A mobile robot has its emergency stop button on the side wall of a sheet-metal cabinet. A backing plate goes under the button and leaves room above it for a label, which the users add. All sizes are from the button's axis.

- The wall is flat, 1.5 mm thick, with a 22.3 mm hole.
- The button has a 22 mm thread, a collar 28 mm across that clamps the plate against the wall, and a head 32 mm across.
- The label is 50 mm high and 25 mm wide. It needs a flat field that the head doesn't cover.
- The wall ends 40 mm to one side and 57 mm to the other. A latch begins 130 mm above.
- Hands and sleeves brush past it, so no sharp corners.
- Blows on the button go through the plate into the wall.
- Indoor use; five a year.

The wall takes the load, so the plate only has to lie flat under the collar and hold a label. 1 mm aluminium sheet is enough, laser-cut in one pass with nothing to bend, then deburred. Left bare, though, it would miss one need: the background of an emergency stop button has to be yellow (ISO 13850), so that the red head stands out. The whole front is therefore painted yellow after deburring, before the plate is fitted. The label goes on top of the paint.

The outline is a slot with full round ends, 112 × 50 mm, which has no corners to catch a sleeve. Its lower round is centred on the button, so at least 9 mm of yellow shows all round the 32 mm head. A width of 34 mm would do for the 28 mm collar, but would show only 1 mm of yellow on each side of the head. The 50 mm width leaves 13.85 mm of metal beside the hole at the narrowest place, and ends 15 mm short of the wall's nearer edge.

The 22.3 mm hole sits off the middle by 31 mm. The plate therefore reaches 25 mm below the button's axis and 87 mm above it. The label's place is from 25 to 75 mm above the axis, where it leaves the yellow round the head uncovered. At the label's upper edge the plate is still 42.7 mm wide. The 25 mm label fits there with room round it, and the latch stays 43 mm away.

The model, in build123d:

```python
"""Stop plate. The origin is on the button's axis, at the wall's face; x points up the wall, z out of it."""

from types import SimpleNamespace as Sizes
from build123d import *

CUT = Mode.SUBTRACT
STOP_HOLE = 22.3  # IEC 60947-5-1
STOP_PLATE = Sizes(length=112, width=50, t=1, offset=31)  # the front is painted yellow, and shows 9 round the button's head

with BuildPart() as part:
    with BuildSketch():
        with Locations((STOP_PLATE.offset, 0)):
            SlotOverall(STOP_PLATE.length, STOP_PLATE.width)
        Circle(STOP_HOLE / 2, mode=CUT)
    extrude(amount=STOP_PLATE.t)

result = part.part
```
